A pool cleaner's lamps and switch sit in a black polycarbonate cup under the shell. Design the clear cover that closes it for good and shows the lamps.

From the cup's rim and its middle:
- the rim is 30 × 84 mm with 14.5 mm corners, and its wall is 2.4 mm thick;
- 27 mm to one side sits a rubber button, 16.5 mm across. Its flange, 22 mm across and 2.5 mm thick, lies on a board 3.5 mm below the rim and must be squeezed by a fifth;
- 16 mm to the other side the shell has an oval hole of 22.1 × 41.6 mm, its surface about 9 mm above the rim;
- the shell's underside is about 4.5 mm above the rim beside the button, and 3.8 mm at the far end.

Tight at 2 m depth, without adhesive. It must not lift or rock when the button is pressed. 50,000 a year.

With no adhesive allowed and a black cup of polycarbonate, I make the cover in clear PC and weld it by laser: the beam passes through the cover and melts the rim below. So a plate 2.4 mm thick lies flat on the whole rim, and a short skirt inside the cup, with 0.15 mm of play, centres it.

Over the lamps a hollow oval hump, 21.7 × 41.2 mm with 2 mm walls, comes up through the shell and stands a little proud. Its top slopes 3.3° to follow the shell. At 20 kPa its flat top, 17.7 mm wide inside, sees about 1 MPa.

Round the button runs a collar with a 16.7 mm hole, 22 mm across above the plate and 20.4 mm below it. Its lower face stands 1.5 mm below the rim, which squeezes the flange from 2.5 to 2.0 mm. Its upper end and a small rib at the far end reach to 0.1 mm under the shell, so pressing the button can't rock the cover.

The collar is narrower below the plate for the mould's sake. At 22 mm across, it and the skirt would leave a groove 1.5 mm deep and only 0.24 mm wide at its narrowest, and a blade of mould steel that thin would soon break. At 20.4 mm there is 1 mm for the steel, and the collar still presses on a ring of the flange 1.8 mm wide.

The model, in CadQuery:

```python
"""Window. The clear cover of the switch head: only its oval hump shows.

z counts up from the pool's floor: the cup's rim lies at z = 164.5 and its middle at y = 1, with the button toward -y.
"""

import math
import cadquery as cq

WALL = 2.8
CROWN = [(0, 174), (26, 173), (52, 169), (78, 161), (92, 152), (104, 139)]  # r, z of the shell's outside
CONE_ANGLE = 52.5
BUTTON_Y, BUTTON_D = -26, 16.5
WINDOW_Y, WINDOW_W, WINDOW_L = 17, 21.5, 41
BOARD_T = 1.6
HEAD, HEAD_Y, HEAD_WALL, HEAD_Z = (30, 84), 1, 2.4, 164.5
PANEL_Z = 159.4
BUTTON_FLANGE = (22, 2.5)
BUTTON_SEAT = PANEL_Z + BOARD_T + 0.8 * BUTTON_FLANGE[1]  # the flange is squeezed by a fifth
SEAT_D = 20.4  # the collar below the plate: it leaves 1 mm of mould steel inside the skirt
WINDOW_TOP, WINDOW_TILT = 174.9, 3.3


def tan(degrees):
    return math.tan(math.radians(degrees))


def peg(d, z0, z1, draft=1.0, at=(0, 0)):
    """A round boss or core pin, d across at z0, that narrows toward z1."""
    h = abs(z1 - z0)
    return cq.Solid.makeCone(d / 2, d / 2 - h * tan(draft), h, cq.Vector(*at, z0), cq.Vector(0, 0, 1 if z1 > z0 else -1))


def oblong(w, l, r):
    """A rectangle with round corners."""
    return cq.Sketch().rect(w, l).vertices().fillet(r).reset()


def slab(w, l, r, z0, z1, draft=1.0, at=(0, 0)):
    """A block with round corners, w by l at z0, that narrows toward z1."""
    less = abs(z1 - z0) * tan(draft)
    far = oblong(w - 2 * less, l - 2 * less, r - less).moved(cq.Location(cq.Vector(0, 0, z1 - z0)))
    return cq.Workplane("XY").placeSketch(oblong(w, l, r), far).loft(ruled=True).translate((*at, z0))


def height(curve, u):
    """The z of a curve in the XZ plane at x = u."""
    low, high = 0.0, 1.0
    for _ in range(24):
        mid = (low + high) / 2
        low, high = (mid, high) if curve.positionAt(mid).x < u else (low, mid)
    return curve.positionAt(low).z


def crown_curve(inset=0):
    tangents = [cq.Vector(1, 0, 0), cq.Vector(1, 0, -tan(CONE_ANGLE)).normalized()]
    curve = cq.Edge.makeSpline([cq.Vector(r, 0, z) for r, z in CROWN], tangents=tangents)
    spots = [curve.positionAt(k / 10) + curve.tangentAt(k / 10).cross(cq.Vector(0, -inset, 0)) for k in range(11)]
    return cq.Edge.makeSpline([cq.Vector(0, 0, spots[0].z), *spots[1:]], tangents=tangents)


def crown_z(x, y, inset=0):
    return height(crown_curve(inset), math.hypot(x, y))


def head_slab(inset, z0, z1, draft=1.0):
    return slab(HEAD[0] - 2 * inset, HEAD[1] - 2 * inset, HEAD[0] / 2 - inset - 0.5, z0, z1, draft, (0, HEAD_Y))


def window_hump(inset):
    top = cq.Plane(origin=(0, WINDOW_Y, WINDOW_TOP), xDir=(1, 0, 0), normal=(0, tan(WINDOW_TILT), 1))
    above = cq.Workplane(top).workplane(offset=-inset).rect(60, 80).extrude(20)
    return (
        slab(WINDOW_W + 0.2 - 2 * inset, WINDOW_L + 0.2 - 2 * inset, WINDOW_W / 2 - inset - 0.1, HEAD_Z + (-1 if inset else 1), 180, 0.7, (0, WINDOW_Y))
        .cut(above)
        .faces(">Z")
        .edges()
        .fillet(0.6 if inset else 1.2)
    )


end = HEAD_Y + HEAD[1] / 2
skirt = head_slab(HEAD_WALL + 0.15, HEAD_Z, HEAD_Z - 1.5, 3).cut(head_slab(HEAD_WALL + 1.4, HEAD_Z, HEAD_Z - 2, -1))
flange_top = crown_z(0, BUTTON_Y - BUTTON_FLANGE[0] / 2, WALL) - 0.1

result = (
    head_slab(0, HEAD_Z, HEAD_Z + HEAD_WALL)
    .union(skirt)
    .union(window_hump(0))
    .union(peg(SEAT_D, HEAD_Z + 1, BUTTON_SEAT, 2, (0, BUTTON_Y)))
    .union(peg(BUTTON_FLANGE[0], HEAD_Z + 1, flange_top, 2, (0, BUTTON_Y)))
    .union(slab(8, 1.8, 0.5, HEAD_Z + 1, crown_z(4, end - 1.8, WALL) - 0.1, 2, (0, end - 2.7)))  # bears under the shell when the button is pressed
    .cut(window_hump(2))
    .cut(peg(BUTTON_D + 0.2, BUTTON_SEAT, 172, -0.6, (0, BUTTON_Y)))
)
```
